We need the two upright sides of a welded base for a 2,500 kg machine, 60 a year. Heights are from the floor, lengths from the wall's middle.

- On top lies a table, underside at 780, held by M16 screws on the wall's mid-plane at −440, −100, 240 and 580. It must stay flat within 0.05.
- Below, M20 levelling feet at ±597 on the mid-plane; the wall starts at 82. One may bear 12.3 kN.
- A floor plate, a bulkhead and a front sill are welded to the inner face.
- Sheet covers fix with M6: 14 outboard of the mid-plane, underneath at −400, 50 and 500, at the rear at heights 160, 440 and 720; on the mid-plane in front, at 104.
- Rear hinges: M5, 17 outboard, heights 270, 310, 570 and 610.
- An 8 mm latch pin, 40 long, is pressed 20 deep into the left wall's inner face at 636, height 430; the rest stands out for the latch.

Front and rear faces stand at ±648. Indoors.

The wall is a column for the table and a post for the covers. I flame-cut it from 50 mm S235 plate, which welds well.

The outermost threads set the thickness: an M5 hinge hole 17 from the mid-plane still has 5.5 mm of metal outside it. The M20 foot thread is 50 deep; 12.3 kN over its 245 mm² is 50 MPa in the foot's stud.

All cover and hinge holes off the mid-plane are repeated on its other side, so one part serves left and right.

Welding would warp a finished seat. The top edge therefore keeps stock and is milled in the welded base; three 9 mm holes at height 680 hold the wall for that cut. The M16 threads there are 35 deep.

An opening of 400 × 300 with 60 mm corners takes out 46 kg and leaves 220 mm of plate above it and 178 below.

The part in FreeCAD (millimetres):

```python
"""Side wall."""

from math import radians, tan

import FreeCAD as App
import Part
from FreeCAD import Vector

BACK = 650
SKIRT = 80
SHEET = 2
SURROUND_SCREWS = [(s * 565, z) for s in (-1, 1) for z in (104, 818)]
FEET = [(s * 565, t * 597) for s in (-1, 1) for t in (-1, 1)]
TABLE, TABLE_T = 840, 60
UNDERSIDE = TABLE - TABLE_T
BASE_Z, BASE_Y = SKIRT + SHEET, BACK - SHEET
WALL_X, WALL_T = 540, 50
WALL_CLAMP_HOLES = [(y, 680) for y in (-500, 0, 500)]  # hold a wall while its top edge is milled
TABLE_SCREWS = [(s * (WALL_X + WALL_T / 2), y) for s in (-1, 1) for y in (-440, -100, 240, 580)]
COVER_SCREW_X, COVER_SCREWS_Y, COVER_SCREWS_Z = 579, (-400, 50, 500), (160, 440, 720)
REAR_HINGE = (567, 658)
REAR_HINGES_Z = (290, 590)
HINGE_SCREWS = [[(u, s * 20) for s in (-1, 1)] for u in (15, -42)]  # from the hinge's axis: in the fixed leaf, in the moving leaf
REAR_LATCH = (-500, 430)
KEEPER_Y = 636
UP, DOWN, RIGHT, FORE, AFT = Vector(0, 0, 1), Vector(0, 0, -1), Vector(1, 0, 0), Vector(0, -1, 0), Vector(0, 1, 0)
METRIC = {3: (0.5, 3.4, 6.5, 5.5), 4: (0.7, 4.5, 8, 7), 5: (0.8, 5.5, 10, 8.5), 6: (1, 6.6, 11, 10), 8: (1.25, 9, 15, 13),
          10: (1.5, 11, 18, 16), 12: (1.75, 13.5, 20, 18), 16: (2, 17.5, 25, 24), 20: (2.5, 22, 33, 30)}


def spots(points, level, way):
    """Places on the face at that level which looks the given way; points are the two other coordinates, in order."""
    k = [abs(v) for v in (way.x, way.y, way.z)].index(1)
    return [Vector(*p[:k], level, *p[k:]) for p in points]


def bore(places, way, diameter, depth):
    """Plain holes into the face that looks the given way."""
    return [Part.makeCylinder(diameter / 2, depth, p, way * -1) for p in places]


def clearance(points, level, way, size, depth):
    """Clearance holes for a screw size."""
    return bore(spots(points, level, way), way, METRIC[size][1], depth)


def tapped(points, level, way, size, depth):
    """Threaded holes, with the core hole and the drill's point below the thread."""
    pitch = METRIC[size][0]
    core = round(size - pitch, 1) / 2
    into = way * -1
    tools = []
    for p in spots(points, level, way):
        thread = Part.makeCylinder(size / 2, depth, p, into)
        drill = Part.makeCylinder(core, 3 * pitch, p + into * depth, into)
        tip = Part.makeCone(core, 0, core / tan(radians(59)), p + into * (depth + 3 * pitch), into)
        tools.append(thread.fuse([drill, tip]))
    return tools


wall = Part.makeBox(WALL_T, 2 * BASE_Y, UNDERSIDE - BASE_Z, Vector(-WALL_T / 2, -BASE_Y, BASE_Z))
window = Part.makeBox(WALL_T, 400, 300, Vector(-WALL_T / 2, -330, 260))
window = window.makeFillet(60, [e for e in window.Edges if e.BoundBox.XLength > WALL_T / 2])
wall = wall.cut(window)

middle = WALL_X + WALL_T / 2
holes = tapped([(0, y) for x, y in TABLE_SCREWS if x > 0], UNDERSIDE, UP, 16, 35)
holes += tapped([(0, y) for x, y in FEET if x > 0], BASE_Z, DOWN, 20, 50)
holes += tapped([(s * (COVER_SCREW_X - middle), y) for s in (-1, 1) for y in COVER_SCREWS_Y], BASE_Z, DOWN, 6, 14)
holes += tapped([(s * (COVER_SCREW_X - middle), z) for s in (-1, 1) for z in COVER_SCREWS_Z], BASE_Y, AFT, 6, 14)
holes += tapped([(s * (REAR_HINGE[0] + u - middle), z + v) for s in (-1, 1) for z in REAR_HINGES_Z for u, v in HINGE_SCREWS[0]], BASE_Y, AFT, 5, 13)
holes += bore([Vector(WALL_T / 2, KEEPER_Y, REAR_LATCH[1])], RIGHT, 8, WALL_T)
holes += clearance(WALL_CLAMP_HOLES, WALL_T / 2, RIGHT, 8, WALL_T)
holes += tapped([(0, SURROUND_SCREWS[0][1])], -BASE_Y, FORE, 6, 14)

result = wall.cut(holes)
Part.show(result)
```
